A servo motor's housing is plastic in the middle, so protective earth needs its own conductor from the connection board to the steel core and on to the aluminium front flange.

Everything lies on one straight line. Measured from the core's front face, rearward positive: the flange's hole is 2.5 wide and reaches to -21; an M3 set screw bears on the pin from the side at -18; an O-ring with a 3 mm bore surrounds it near -13. The core is 46.2 thick, of 0.35 sheets with 2.1 holes. The board lies from 52.8 to 54.4, with a 2.2 hole to be soldered.

The pin goes in from the front, before the stator is moulded in. It must make sure contact with the core and stay put during moulding. 30,000 a year.

This is a long thin pin with three contacts: clamped, pressed and soldered. Cold-heading steel C10C is soft enough to crop and form from wire and strong enough under a set screw. Left bare, it takes solder with an active flux.

It is 75.7 long, from 20.5 in front of the core to 0.8 beyond the board, which leaves a tip for the solder fillet. The rear part is 2.0 across and slides through the 2.1 holes. The front 24.7 is knurled to 2.2, so it bites only in the first eleven sheets, over 3.9 mm. That gives bare metal contact and holds the pin for moulding, without forcing it through all 132 sheets. The set screw bears on the same 2.2 length.

Both ends are coned over 0.5: the rear one finds the sheets and the board, the front one the flange's hole.

CAD program (CadQuery, mm):

```python
"""Earth pin.

z = 0 is its front end, 20.5 in front of the core; core_z and earth_z are measured from the flange's mounting face.
"""

import cadquery as cq

lead_in = 0.5
sheet_t = 0.35
core_z = 23.5
earth_d, earth_z, earth_length = 2, 3, 75.7
knurl_d = 2.2
knurled_sheets = 12
knurl_length = core_z - earth_z + knurled_sheets * sheet_t


def turned(*points):
    """A body of revolution about z through (diameter, z)."""
    return (
        cq.Workplane("XZ")
        .polyline([(d / 2, z) for d, z in points])
        .close()
        .revolve(360, (0, 0), (0, 1))
    )


earth_pin_outline = [(0, 0), (knurl_d - 0.6, 0), (knurl_d, lead_in), (knurl_d, knurl_length - lead_in), (earth_d, knurl_length), (earth_d, earth_length - lead_in),
                     (earth_d - 0.6, earth_length), (0, earth_length)]

result = turned(*earth_pin_outline)
```
